The motor of a pusher drone stands off the tail, and this piece carries it, 60 a year. From the tail plate's outer face as datum, the motor seats 30 mm aft, centred by a spigot 29.95 mm across and 2 mm long, with four M4 threads on a 40 mm circle at 0, 90, 180 and 270° from the top; the plate has holes for four M5 screws on a 50 mm circle at 45° to those, and cooling outlets that begin 38 mm from the axis and must stay open. Three 4 mm motor leads, each in a silicone sleeve 7 mm across where it passes through metal, run forward on a 48 mm circle at 111, 201 and 291° from the top toward the left wing, thrust reaches about 64 N and torque 3 N m, and the motor's screws must be reachable from the plate side before the plate goes on.

Strength isn't the problem: 3 N m on four screws at 25 mm is 30 N each. Fitting two screw circles and three leads into one short round is. I turn it from 6061 bar, 62 mm across, which stays inside the outlets, and mill the rest from the plate side.

A 40.5 mm bore, 27 mm deep, leaves a 3 mm floor for the motor to seat on, with a 30 mm hole for its spigot. Four curved bays widen the bore at the M4 positions, so screw heads and a key can reach the floor, where the screws pass through 4.5 mm holes. Three of the bays also take a lead, through a 6.5 mm hole near one end, clear of the screw head. The hole is 0.5 mm smaller than the silicone sleeve, which is squeezed in and so stays put.

Between the bays stand four solid pillars, which take the M5 threads, 12 mm deep. The wall outside the bays is 1.5 mm; the pillars carry the load past it. The floor's aft face is turned square to the spigot hole, so the motor sits true.

The model, in OpenSCAD:

```openscad
// Pedestal. Each of its four bays takes a motor screw, and three of them a lead.
//
// z = 0 is the tail plate's outer face; z points aft, x up and y toward the left wing.

$fn = 96;
eps = 0.01;

EDGE = 0.5;  // lead-in chamfers
PEDESTAL_D = 62;
PEDESTAL_L = 30;
PEDESTAL_BORE = 40.5;
PEDESTAL_FLOOR = 3;
BAY_CIRCLE = 47;
BAY_W = 12;
BAY_ANGLE = 42;
MOUNT_SCREW = 5;
MOUNT_CIRCLE = 50;
MOUNT_THREAD_L = 12;
MOTOR_CIRCLE = 40;
LEAD_HOLE = 6.5;
LEAD_CIRCLE = 48;
LEAD_ANGLES = [111, 201, 291];
SPIGOT_D = 30;
PITCH = 0.8;  // M5
TAP_RUNOUT = 3;
CLEARANCE = 4.5;  // M4
MOUNT_ANGLES = [45, 135, 225, 315];

// Places on a circle about the motor's axis; 0 is up and 90 is toward the left wing.
module around(circle, angles) {
    for (a = angles)
        rotate([0, 0, a]) translate([circle / 2, 0, 0]) children();
}

// A tapped hole along +z, drilled on past the thread's end.
module blind_thread(d, depth) {
    core = d - PITCH;
    end = depth + TAP_RUNOUT;
    rotate_extrude()
        polygon([
            [0, -eps], [d / 2, -eps], [d / 2, depth],
            [core / 2, depth], [core / 2, end], [0, end + 0.3 * core]
        ]);
}

function polar(r, a) = [r * cos(a), r * sin(a)];

module arc_slot(circle, width, angle) {
    r = circle / 2;
    w = width / 2;
    half = angle / 2;
    steps = 16;
    cap_steps = 48;
    polygon(concat(
        [for (i = [0:steps]) polar(r + w, -half + angle * i / steps)],
        [for (i = [1:cap_steps - 1]) polar(r, half) + polar(w, half + 180 * i / cap_steps)],
        [for (i = [0:steps]) polar(r - w, half - angle * i / steps)],
        [for (i = [1:cap_steps - 1]) polar(r, -half) + polar(w, -half + 180 + 180 * i / cap_steps)]
    ));
}

module through_hole(d) {
    translate([0, 0, -eps]) cylinder(d = d, h = PEDESTAL_L + 2 * eps);
}

depth = PEDESTAL_L - PEDESTAL_FLOOR;

difference() {
    cylinder(d = PEDESTAL_D, h = PEDESTAL_L);
    through_hole(SPIGOT_D);
    translate([0, 0, PEDESTAL_L - EDGE])
        cylinder(r1 = SPIGOT_D / 2, r2 = SPIGOT_D / 2 + EDGE + eps, h = EDGE + eps);
    translate([0, 0, -eps])
        linear_extrude(depth + eps) {
            circle(d = PEDESTAL_BORE);
            for (a = [0:90:270])
                rotate(a) arc_slot(BAY_CIRCLE, BAY_W, BAY_ANGLE);
        }
    around(MOUNT_CIRCLE, MOUNT_ANGLES) blind_thread(MOUNT_SCREW, MOUNT_THREAD_L);
    around(MOTOR_CIRCLE, [0:90:270]) through_hole(CLEARANCE);
    // The three motor leads
    around(LEAD_CIRCLE, LEAD_ANGLES) through_hole(LEAD_HOLE);
}
```
